- The last gear in the drive of a drone's seed-spreading disc. It turns the disc's shaft at 800 rpm.
- Heights are from the top of the shaft's lower bearing. The upper bearing starts at 22.
- The shaft between them is 12 mm thick, with a 3 mm cross hole at 17.5 for a spring pin 18 mm long.
- It meshes with a nylon idler of module 1 and 68 teeth, 76.5 mm away, whose teeth lie between heights 5 and 13.
- The walls of two grain chutes pass the wheel, 45.2 mm from the shaft's axis.
- Torque: 1.35 N m steady, 2.7 N m at peak.
- A closed, dry gear case; quiet running without upkeep is wanted.
- One per aircraft, 1,000 a year.

The centre distance and the idler settle the teeth: 2 × 76.5 − 68 = 85 at module 1. The tips reach 43.5 mm and pass the chute walls by about 1.7 mm.

Acetal runs well against nylon in a dry case, and moulding gives teeth, web and hub in one shot. At peak, the teeth carry 2.7 / 0.0425 = 64 N over 8 mm of width, about 18 MPa at the root.

The web is 2.8 mm thick and sits mid-width, so the wheel cools evenly and stays flat. The hub is 18 mm across and runs from height 2 to 21, clear of both bearings.

The pin crosses the hub above the teeth. At peak it presses on the plastic with 2.7 / 0.0149 = 181 N each side, over 3 × 2.8 mm, or about 22 MPa. The bore is sized to 12.1 mm after moulding, since draft would let the wheel tilt.

CAD program (build123d, mm):

```python
"""Disc wheel. The top of the shaft's lower bearing, from which the brief counts heights, lies at z = 217."""

import functools
import math
from build123d import *

DRAFT = 0.6
GEAR_MODULE = 1
WHEEL_TEETH = 85
GEAR_Z = (222, 230)
DISC_BEARING = (10, 26, 8)
DISC_BEARING_Z = (209, 239)
DISC_SHAFT_COLLAR_D = 12
WHEEL_PIN_Z = 234.5
DRIVE_PIN_D = 3
ADD = Mode.ADD
CUT = Mode.SUBTRACT
UP, DOWN = (0, 0, 1), (0, 0, -1)
SIDE = Plane.YZ  # sketch (y, z); its normal is +X
piece = functools.cache


def tan(degrees):
    return math.tan(math.radians(degrees))


def polar(radius, degrees):
    return radius * math.cos(math.radians(degrees)), radius * math.sin(math.radians(degrees))


def anticlockwise(points):
    area = sum(a[0] * b[1] - a[1] * b[0] for a, b in zip(points, [*points[1:], points[0]]))
    return list(points) if area > 0 else list(points)[::-1]


def inset(points, by):
    """The polygon with each side moved inward."""
    ring, moved = [Vector(*p) for p in anticlockwise(points)], []
    for before, here, after in zip([ring[-1], *ring], ring, [*ring[1:], ring[0]]):
        m, n = (Vector(UP).cross(side.normalized()) for side in (here - before, after - here))
        moved.append(tuple(here + (m + n) * (by / (1 + m.dot(n))))[:2])
    return moved


def drafted(outline, start, end, draft):
    """A prism from z = start to z = end that narrows as it goes; outline is a polygon or a sketch."""
    high = abs(end - start)
    if isinstance(outline, list):
        near = [(*p, start) for p in anticlockwise(outline)]
        far = [(*p, end) for p in inset(outline, high * tan(draft))]
        sides = [(near[k - 1], near[k], far[k], far[k - 1]) for k in range(len(near))]
        return Solid(Shell([Face(Wire.make_polygon(corners)) for corners in (near, far, *sides)])).fix()
    face = outline.face() if end > start else outline.face().mirror(Plane.XZ)
    face = face if face.normal_at().Z > 0 else -face
    solid = Solid.extrude_taper(face, (0, 0, high), draft) if draft else Solid.extrude(face, (0, 0, high))
    return Location((0, 0, start), (0 if end > start else 180, 0, 0)) * solid


def pad(outline, start, end, draft=0.0, mode=ADD, on=Plane.XY):
    """Extrudes an outline along the normal of a plane, with draft."""
    add(on * drafted(outline, start, end, draft), mode=mode)


def pegs(places, d, start, end, draft=0.0, mode=ADD, on=Plane.XY):
    """Round bosses or cored holes, d across at start."""
    high, way = abs(end - start), UP if end > start else DOWN
    planes = [Plane((*at, start), z_dir=way) for at in places]
    add([on * (Solid.make_cone(d / 2, d / 2 - high * tan(draft), high, p) if draft else Solid.make_cylinder(d / 2, high, p)) for p in planes], mode=mode)


def holes(places, d, start, end, on=Plane.XY):
    pegs(places, d, start, end, mode=CUT, on=on)


def toothed(module, teeth, first=0, last=None, backlash=0.15):
    """An involute spur gear with a tooth on +X; first to last gives a toothed sector on a plain rim."""
    pitch_r, step = module * teeth / 2, 360 / teeth
    base_r, tip_r, root_r = pitch_r * math.cos(math.radians(20)), pitch_r + module, pitch_r - 1.25 * module
    involute = lambda r: math.degrees(math.sqrt(max(r * r / base_r ** 2 - 1, 0)) - math.acos(min(base_r / r, 1)))
    half = lambda r: step / 4 - math.degrees(backlash * module / 4 / pitch_r) + involute(pitch_r) - involute(r)
    low_r, last = max(base_r, root_r), teeth - 1 if last is None else last
    with BuildSketch() as gear:
        with BuildLine():
            for k in range(first, last + 1):
                middle, following = k * step, (k + 1 if k < last else first + teeth) * step
                for way in (-1, 1):
                    ThreePointArc(*[polar(r, middle + way * half(r)) for r in (low_r, pitch_r, tip_r)])
                    if low_r > root_r:
                        Line(polar(root_r, middle + way * half(low_r)), polar(low_r, middle + way * half(low_r)))
                Line(polar(tip_r, middle - half(tip_r)), polar(tip_r, middle + half(tip_r)))
                ThreePointArc(polar(root_r, middle + half(low_r)), polar(root_r, (middle + following) / 2), polar(root_r, following - half(low_r)))
        make_face()
    return gear.sketch


def moulded_gear(teeth, hub_d, hub_z, module=GEAR_MODULE):
    """A rim, a thin web and a hub."""
    rim_d, (low, high) = module * (teeth - 2.5) - 5, GEAR_Z
    pad(toothed(module, teeth), low, high)
    pegs([(0, 0)], rim_d, low, low + 2.6, 5, CUT)
    pegs([(0, 0)], rim_d, high, high - 2.6, 5, CUT)
    for z in hub_z:
        pegs([(0, 0)], hub_d, (low + high) / 2, z, 1)


COLLAR_Z = (DISC_BEARING_Z[0] + DISC_BEARING[2], DISC_BEARING_Z[1])


@piece
def make_disc_wheel(drilled=True):
    with BuildPart() as wheel:
        moulded_gear(WHEEL_TEETH, 18, (COLLAR_Z[0] + 2, COLLAR_Z[1] - 1))
        pegs([(0, 0)], DISC_SHAFT_COLLAR_D - 0.1, *COLLAR_Z, DRAFT, CUT)
        if drilled:
            holes([(0, 0)], DISC_SHAFT_COLLAR_D + 0.1, *COLLAR_Z)
            holes([(0, WHEEL_PIN_Z)], DRIVE_PIN_D, -12, 12, SIDE)
    return wheel.part


result = make_disc_wheel()
```
